One gearmotor drives both strands of a pallet conveyor through a common shaft under the carrier's floor. Along the shaft, from the carrier's centre, the sprockets sit at ±533 mm, self-aligning bearing units have their middles at ±655 mm, and the gearmotor's hollow output reaches from -691 to -805 mm. All of these can be bought in the usual bores and are fixed by set screws. The drive gives 140 Nm rated and 250 Nm at its peak, and each chain pulls with 1.6 kN at the rated torque. The shaft has to be pushed in lengthwise through bearings' holes and sprockets, in a store at -25 °C. Fifty a year are needed.

Nothing on this shaft needs a shoulder, because set screws hold the bearings, sprockets and gearmotor in place. It can therefore be plain C45 bright bar, sawn to 1,487 mm, with lead-ins at its ends and no turning along its length. One diameter also lets it slide through everything from one side.

Bending sets that diameter. Each chain pulls 122 mm inside its bearing: 1,620 × 122 = 198 Nm. The keyway lies right under the sprocket, so I count only the 26 mm that remain of 30, which gives about 115 MPa of bending at the rated torque, or 135 MPa together with the 140 Nm of twist.

There are three keyways, 8 mm wide and 4 mm deep. Two are 28 mm long, one for each sprocket; that for the gearmotor is 56 mm, since it passes the torque of both. They lie in one line, so the bar is clamped once for milling. Oil protects it.

CAD program (FreeCAD, mm):

```python
"""Conveyor shaft."""

import FreeCAD as App
import Part
from FreeCAD import Vector

Y = Vector(0, 1, 0)
Z = Vector(0, 0, 1)
SIDES = (-1, 1)
PLATE = 8
LEAD_IN = 0.5
BAY = 630
SHAFT_D = 30
KEYS = {40: (12, 8, 5), 30: (8, 7, 4), 25: (8, 7, 4)}  # DIN 6885 by shaft: width, height, depth in the shaft
SHORT_KEY = 28
LONG_KEY = 56
GEAR_W = 100
COLLAR = 14
ARM_GAP = 45
CHAIN_X = 533
CONVEYOR_GEAR_X = BAY + PLATE + ARM_GAP + PLATE
CONVEYOR_ENDS = (-CONVEYOR_GEAR_X - GEAR_W - COLLAR, BAY + PLATE + 44)


def turned(*profile):
    """Revolves a profile of (radius, z) about Z."""
    points = [Vector(r, 0, z) for r, z in profile]
    face = Part.Face(Part.makePolygon(points + points[:1]))
    return face.revolve(Vector(0, 0, 0), Z, 360)


def bar(d, z0, z1):
    """The profile of a plain shaft with lead-ins."""
    return [(0, z0), (d / 2 - LEAD_IN, z0), (d / 2, z0 + LEAD_IN), (d / 2, z1 - LEAD_IN), (d / 2 - LEAD_IN, z1), (0, z1)]


def keyways(ways):
    """Round-ended keyways (shaft diameter, from, to) on the +y side of a shaft along Z."""
    cutters = []
    for d, z0, z1 in ways:
        width, height, depth = KEYS[d]
        cutters.append(key_outline(width, d / 2 - depth, z0, z1).extrude(Y * height))
    return cutters


def key_outline(width, y, z0, z1):
    r = width / 2
    a, b = Vector(r, y, z0 + r), Vector(r, y, z1 - r)
    c, d = Vector(-r, y, z1 - r), Vector(-r, y, z0 + r)
    edges = [
        Part.LineSegment(a, b).toShape(),
        Part.Arc(b, Vector(0, y, z1), c).toShape(),
        Part.LineSegment(c, d).toShape(),
        Part.Arc(d, Vector(0, y, z0), a).toShape(),
    ]
    return Part.Face(Part.Wire(edges))


def keyway_at(d, middle, length=SHORT_KEY):
    """A keyway for one key."""
    return d, middle - length / 2, middle + length / 2


GEAR_KEY = GEAR_W + COLLAR - LONG_KEY / 2 - 4
CONVEYOR_KEY_X = CHAIN_X - 12
CONVEYOR_KEYWAYS = [keyway_at(SHAFT_D, s * CONVEYOR_KEY_X) for s in SIDES] + [keyway_at(SHAFT_D, -CONVEYOR_GEAR_X - GEAR_KEY, LONG_KEY)]

part = turned(*bar(SHAFT_D, *CONVEYOR_ENDS))
for keyway in keyways(CONVEYOR_KEYWAYS):
    part = part.cut(keyway)

result = part
Part.show(result)
```
